- Two tension springs pull a circuit breaker's contacts open. Each hooks on one stud on a swinging arm and one on the fixed side plate of the housing.
- Both plates are 3 mm steel with a hole of 6.1. The spring has to run parallel to them, its axis 9 mm from the arm's face and 16.5 mm from the side plate's.
- Spring: 14.5 mm outside, wire 2.2, with round hooks made for a 6 mm neck.
- Pull: 43 N with the contacts open, 164 N with them shut, over 10,000 operations with hard shocks. The hooks must not jump off.
- Behind the right arm 4.5 mm are free, behind the left one only 2.5, as a bracket lies on the side plate there. As the arm swings, a motor housing passes 5.2 mm from the stud's axis, 24 to 26 mm out from the arm's face.
- 100,000 a year, over both places.

The two places differ only in how far the spring stands from the plate, so one stud can serve both.

Its neck of 7.4 runs from 1.5 to 24 mm above the plate. The spring's axis lies at 9 on the arm and at 16.5 on the side plate, and each time the neck gives it at least 7.5 to either side, a little more than the spring's own radius. A head of 8 clears the motor housing by 1.2, but stands only 0.3 above the neck, so it takes a groove to keep the hook on.

A plain neck wouldn't hold the spring on its axis: hard shocks could walk the hook some 20 mm along it. So the neck has two grooves of 6 mm diameter, 2.6 wide, their middles at 9 and 16.5 above the plate, which leave the wire 0.4 of play. To climb a groove's edge, 0.7 high, the wire must be pushed sideways with 2.56 times the spring's pull, which is 110 N with the contacts open. A neck of 8 would hold it harder, but come within 0.1 of the spring's end turns, which begin 4.1 from the stud's axis; 7.4 leaves them 0.4.

The worst bending is at the side plate's face: 164 N x 16.5 mm / 21.2 mm³ = 128 MPa in the 6 mm section.

A collar of 10 seats on the plate. The tenon goes through and is riveted to a head of 9 x 1.5, which fits in the 2.5 behind the left arm with 1 to spare and can't shake loose as a nut could. That asks for a soft steel, so I use cold-heading grade C10C. The neck lies between two thicker ends, which a heading die couldn't release, so the stud is turned. It is zinc plated.

The model, in CadQuery:

```python
"""Spring stud, drawn as riveted; z = 0 is the plate's face on the spring's side.

It is turned with a plain tenon of 6, 6.4 long, from which the head of 9 is formed behind the plate.
"""

import cadquery as cq

PLATE = 3
CASE_X = 141.5
PIN_D = 8
SPRING_ARM_X = 134
OPENING_SPRING_X, STUD_NECK = 125, 6
LAND_D, GROOVE_W = 7.4, 2.6  # the neck beside the grooves, in which the hooks lie on STUD_NECK


def stepped(start, *steps, edge=0.4):
    """A turned shape along z: steps (diameter, z of its end), with both ends chamfered."""
    corners, z = [], start
    for d, end in steps:
        corners += [(d / 2, z), (d / 2, end)]
        z = end
    (a, _), (b, _) = corners[0], corners[-1]
    corners = [(a - edge, start), (a, start + edge), *corners[1:-1], (b, z - edge), (b - edge, z)]
    return (
        cq.Workplane("XZ")
        .polyline([(0, start), *corners, (0, z)])
        .close()
        .revolve(360, (0, 0), (0, 1))
    )


def make_spring_stud():
    near, far = (x - OPENING_SPRING_X for x in (SPRING_ARM_X, CASE_X))
    head, high = 1.5 * STUD_NECK, 1.5
    return stepped(
        -PLATE - high,
        (head, -PLATE),
        (STUD_NECK, 0),
        (10, near - 7.5),
        (LAND_D, near - GROOVE_W / 2),
        (STUD_NECK, near + GROOVE_W / 2),  # the hook's groove on the arm
        (LAND_D, far - GROOVE_W / 2),
        (STUD_NECK, far + GROOVE_W / 2),  # and on the side plate
        (LAND_D, far + 7.5),
        (PIN_D, far + 9.5),
    )


result = make_spring_stud()
```
